Coolant crosses from an engine's water pump to its oil cooler housing through a short pipe, 350 L/min at 1 bar and up to 93 °C. Both castings have a 50 mm socket, 12 mm deep, on one common axis; the mouths face each other 106 mm apart, and a 44 mm way leads on behind each floor. The castings are bolted to the block separately and will not line up perfectly, the housing is slid along the axis when it is fitted, and the yearly need is 50.

Two separately bolted castings call for a joint that can tilt a little, so the pipe floats on an O-ring at each end and has no flange. It is turned from thick-walled S235 tube.

The spigots are 49.84 mm, with 0.16 mm of play in the sockets. Each has a groove 45.6 mm across and 3.6 mm wide, centred 5.5 mm from its end. That squeezes a 2.65 mm cord by 0.45 mm, about 17%. The groove decides the wall: with a 40 mm bore, 2.8 mm of steel is left under it. The bore passes the flow at 4.6 m/s.

Between the spigots the body stays at 52 mm, at least 1 mm clear of each mouth, so only 13 mm at each end is turned down. The overall length is 128 mm, and the socket floors are 130 mm apart. That leaves 2 mm of nominal end play, and the pipe needs at least 0.7 mm: the housing's M10 bolts pass through 11 mm holes, so it can sit 0.5 mm nearer the pump, and 0.5 mm off to the side tilts the pipe enough to take up another 0.2 mm. A pipe of the full 130 mm could jam between the floors. Even with the housing 0.5 mm too far away and the pipe pushed against one floor, the other end then reaches 9.5 mm into its socket, and its groove ends 7.3 mm from the tip.

The model, in CadQuery:

```python
"""Transfer tube."""

import cadquery as cq

RUN = 0.08

DUCT_SEAT = (50, 12)
TRANSFER_D, TRANSFER_BORE, TRANSFER_L, TRANSFER_LAND = 52, 40, 128, 13  # 2 mm of end play between the socket floors
TRANSFER_SEALS, TRANSFER_GROOVE = (5.5, TRANSFER_L - 5.5), (45.6, 3.6)  # an O-ring at each end

spigot, (groove_d, groove_w) = DUCT_SEAT[0] - 2 * RUN, TRANSFER_GROOVE
lead = 0.8
shoulder_lead = (TRANSFER_D - spigot) / 4  # half the height of the shoulder

# Half section as (radius, z), with a lead-in on both ends and on each shoulder
profile = [
    (TRANSFER_BORE / 2, 0),
    (spigot / 2 - lead, 0),
    (spigot / 2, 2 * lead),
    (spigot / 2, TRANSFER_LAND),
    (TRANSFER_D / 2 - shoulder_lead, TRANSFER_LAND),
    (TRANSFER_D / 2, TRANSFER_LAND + 2 * shoulder_lead),
    (TRANSFER_D / 2, TRANSFER_L - TRANSFER_LAND - 2 * shoulder_lead),
    (TRANSFER_D / 2 - shoulder_lead, TRANSFER_L - TRANSFER_LAND),
    (spigot / 2, TRANSFER_L - TRANSFER_LAND),
    (spigot / 2, TRANSFER_L - 2 * lead),
    (spigot / 2 - lead, TRANSFER_L),
    (TRANSFER_BORE / 2, TRANSFER_L),
]
part = cq.Workplane("XZ").polyline(profile).close().revolve(360, (0, 0), (0, 1))

for z in TRANSFER_SEALS:
    groove = (
        cq.Workplane("XY", origin=(0, 0, z - groove_w / 2))
        .circle(TRANSFER_D / 2)
        .circle(groove_d / 2)
        .extrude(groove_w)
    )
    part = part.cut(groove)

result = part
```
